Cover for the angle sensor on a gimbal motor; the whole motor may also hang from it. Heights in mm above the motor's base face, angles from the x axis.

- Base: collar 24.95 across, 1.6 high; M2.5 threads on a 30 circle at 0°, 90°, 180°, 270°.
- Arm threads in the base begin 19.7 from the axis and stay open.
- Sensor board: 24.9 across, heights 2–3, parts up to 6.4, centred on the axis. Its three 2.2 holes lie at radius 9.3, at 135°, 225°, 315°.
- Three signal wires leave at 45° in a sleeve 4.5 wide and 2 high, centred at height 4.7. A cable tie round it, strap 2.5 × 1, head 4.7 × 3.6, must take any pull.
- Gimbal arm on top: M3 on a 30 circle at 135°, 225°, 315°, flat face.
- Load: camera of 15.2 N, 73 below the base face, any attitude.
- At most 10 high; 3,000 a year.

Sensor and shaft must line up, so one turned bore of 25 mm fits both the base's collar and the board. The piece is a 6061 cup, turned, then milled inside.

At 39 mm across it leaves the base's threads open, and it is 8 mm high. Wall and top are 1 mm, and the wall is down to 0.84 mm at the outer corner of the niche for the cable tie. That is too thin for countersinks or threads, so 6 mm ribs run in from the wall: four for the M2.5 screws and three that hold both the arm's M3 threads and the board's blind M2 threads. With the camera's 1.1 N m across the base joint, the worst M2.5 screw sees 1100 / (2 × 15) = 37 N, which is little.

The wires leave through a notch 5 mm wide, 0.25 mm clear of the sleeve at its sides and top and open toward the base. Behind it the wall is flat. The tie's strap, 6.5 mm wide over the sleeve, can't pass the notch and lies against this flat, while a niche holds its head so that it can't swing.

The part in FreeCAD (millimetres):

```python
"""Encoder housing. Heights count from the rotor's face, 22.7 below the motor's base face."""

import math
import FreeCAD as App
import Part
from FreeCAD import Vector

BASE_TOP = 22.7
HOUSING_D = 39
HOUSING_TOP = 30.7
HOUSING_CHAMFER = 0.4
EDGE = 0.15  # broken edges at the seams
LEAD_IN = 0.3  # chamfer at the bore's mouth
EXIT_ANGLE = 45  # all wires leave on this side
MOUNT_THREAD = 3
HOUSING_CIRCLE = 30  # three M3 threads and the four housing screws
RIB_W = 6  # ribs that carry the threads
POCKET_R = 2.1  # inside corners of the pocket
HOUSING_PILOT = 25
HOUSING_INSIDE = 37
CEILING_Z = 29.7
SCREW_HOLE = 2.9
SINK_D, SINK_STEP = 6.4, 0.2  # countersinks, under a short cylinder
BOARD_TOP = 25.7
BOARD_CIRCLE = 18.6
BOARD_SCREW_D = 2
BOARD_TAP_DEPTH, BOARD_DRILL_DEPTH = 3.6, 4.2
SIDE_ANGLES = (90, 180, 270)  # from the wire exit: the board's screws and the housing's M3 threads
SOCKET_H = 3.4
SOCKET_PITCH = 1.25
SIGNAL_D = 1  # 28 AWG
SLEEVE_T = 0.5  # wall of the heat-shrink and its adhesive, as shrunk
SIGNAL_Z = BOARD_TOP + SOCKET_H / 2
BUNDLE_T = SIGNAL_D + 2 * SLEEVE_T
BUNDLE_W = BUNDLE_T + 2 * SOCKET_PITCH
NOTCH_PLAY = 0.25  # round the sleeve
NOTCH_W = BUNDLE_W + 2 * NOTCH_PLAY
NOTCH_TOP = SIGNAL_Z + BUNDLE_T / 2 + NOTCH_PLAY
STOP_X = 16.4  # flat behind the notch; the tie's strap lies against it and takes a pull on the signal wires
TIE_W = 2.5
TIE_HEAD_W = 4.7
TIE_HEAD_H = 3.6
TIE_X, TIE_HEAD_Y = STOP_X - TIE_W / 2, (BUNDLE_W + TIE_HEAD_H) / 2
NICHE_L, NICHE_W = TIE_HEAD_H + 2 * NOTCH_PLAY, 4  # the tie's head bears on its back, so that the tie can't swing
NICHE_X = TIE_X + (TIE_HEAD_W - NICHE_W) / 2


def polar(radius, angle):
    return Vector(radius * math.cos(math.radians(angle)), radius * math.sin(math.radians(angle)), 0)


SCREW_HOLES = [polar(HOUSING_CIRCLE / 2, 90 * k) for k in range(4)]
HOUSING_HOLES = [polar(HOUSING_CIRCLE / 2, EXIT_ANGLE + a) for a in SIDE_ANGLES]
BOARD_HOLES = [polar(BOARD_CIRCLE / 2, EXIT_ANGLE + a) for a in SIDE_ANGLES]
HOUSING_SECTION = [
    (HOUSING_PILOT + 2 * LEAD_IN, BASE_TOP), (HOUSING_D - 2 * EDGE, BASE_TOP), (HOUSING_D, BASE_TOP + EDGE), (HOUSING_D, HOUSING_TOP - HOUSING_CHAMFER),
    (HOUSING_D - 2 * HOUSING_CHAMFER, HOUSING_TOP), (0, HOUSING_TOP), (0, BOARD_TOP), (HOUSING_PILOT, BOARD_TOP), (HOUSING_PILOT, BASE_TOP + LEAD_IN)]


def half_section(points):
    corners = [Vector(d / 2, 0, z) for d, z in points]
    return Part.Face(Part.makePolygon(corners + corners[:1]))


def at_exit(shape):
    """Turns a shape from the x axis to the wire exit."""
    return shape.rotated(Vector(0, 0, 0), Vector(0, 0, 1), EXIT_ANGLE)


def exit_box(x, length, width, top):
    """A box from BASE_TOP up, centred across the wire exit."""
    return at_exit(Part.makeBox(length, width, top - BASE_TOP, Vector(x, -width / 2, BASE_TOP)))


def slot(start, end, width):
    """A slot between two centres, from BASE_TOP to the ceiling."""
    way = (end - start).normalize() * (width / 2)
    side = Vector(-way.y, way.x, 0)
    outline = Part.Wire([
        Part.LineSegment(start - side, end - side).toShape(),
        Part.Arc(end - side, end + way, end + side).toShape(),
        Part.LineSegment(end + side, start + side).toShape(),
        Part.Arc(start + side, start - way, start - side).toShape()])
    solid = Part.Face(outline).extrude(Vector(0, 0, CEILING_Z - BASE_TOP))
    return solid.translated(Vector(0, 0, BASE_TOP))


def bores(points, diameter, bottom, top):
    return [Part.makeCylinder(diameter / 2, top - bottom, p + Vector(0, 0, bottom)) for p in points]


def sharp_corners(pocket):
    """The upright edges at which the outline has a kink; all lie at the wall."""
    return [e for e in pocket.Edges if e.BoundBox.ZLength > 1
            and math.hypot(e.CenterOfMass.x, e.CenterOfMass.y) > HOUSING_INSIDE / 2 - 0.01]


def housing_pocket():
    """The inside of the cup, less a rib from the wall to each screw; between the two ribs at the wire exit the wall is flat."""
    flat_w = 2 * STOP_X - RIB_W
    pocket = Part.makeCylinder(HOUSING_INSIDE / 2, CEILING_Z - BASE_TOP, Vector(0, 0, BASE_TOP))
    pocket = pocket.fuse(exit_box(STOP_X - RIB_W, RIB_W, flat_w, CEILING_Z)).removeSplitter()
    pocket = pocket.cut(exit_box(STOP_X, RIB_W, flat_w, CEILING_Z))
    for hole in SCREW_HOLES + BOARD_HOLES:
        wall = Vector(hole).normalize() * ((HOUSING_D + RIB_W) / 2)
        pocket = pocket.cut(slot(hole, wall, RIB_W))
    pocket = pocket.removeSplitter()
    return pocket.makeFillet(POCKET_R, sharp_corners(pocket))


housing = half_section(HOUSING_SECTION).revolve(Vector(0, 0, 0), Vector(0, 0, 1), 360)
housing = housing.cut(housing_pocket())

# niche for the tie's head
niche = slot(Vector(NICHE_X, TIE_HEAD_Y - NICHE_L / 2, 0), Vector(NICHE_X, TIE_HEAD_Y + NICHE_L / 2, 0), NICHE_W)
housing = housing.cut(at_exit(niche))

# notch for the signal wires
housing = housing.cut(exit_box(HOUSING_INSIDE / 2 - RIB_W / 2, RIB_W, NOTCH_W, NOTCH_TOP))

sink_top = HOUSING_TOP - SINK_STEP
sink_depth = (SINK_D - SCREW_HOLE) / 2
sinks = [Part.makeCone(SCREW_HOLE / 2, SINK_D / 2, sink_depth, p + Vector(0, 0, sink_top - sink_depth)) for p in SCREW_HOLES]
housing = housing.cut(bores(SCREW_HOLES, SCREW_HOLE, BASE_TOP - 1, HOUSING_TOP + 1))
housing = housing.cut(sinks)
housing = housing.cut(bores(SCREW_HOLES, SINK_D, sink_top, HOUSING_TOP + 1))

housing = housing.cut(bores(HOUSING_HOLES, MOUNT_THREAD, BASE_TOP - 1, HOUSING_TOP + 1))

# blind threads for the board
housing = housing.cut(bores(BOARD_HOLES, BOARD_SCREW_D, BOARD_TOP, BOARD_TOP + BOARD_TAP_DEPTH))
# their tap drill goes deeper
housing = housing.cut(bores(BOARD_HOLES, 0.8 * BOARD_SCREW_D, BOARD_TOP, BOARD_TOP + BOARD_DRILL_DEPTH))

result = housing.removeSplitter()
Part.show(result)
```
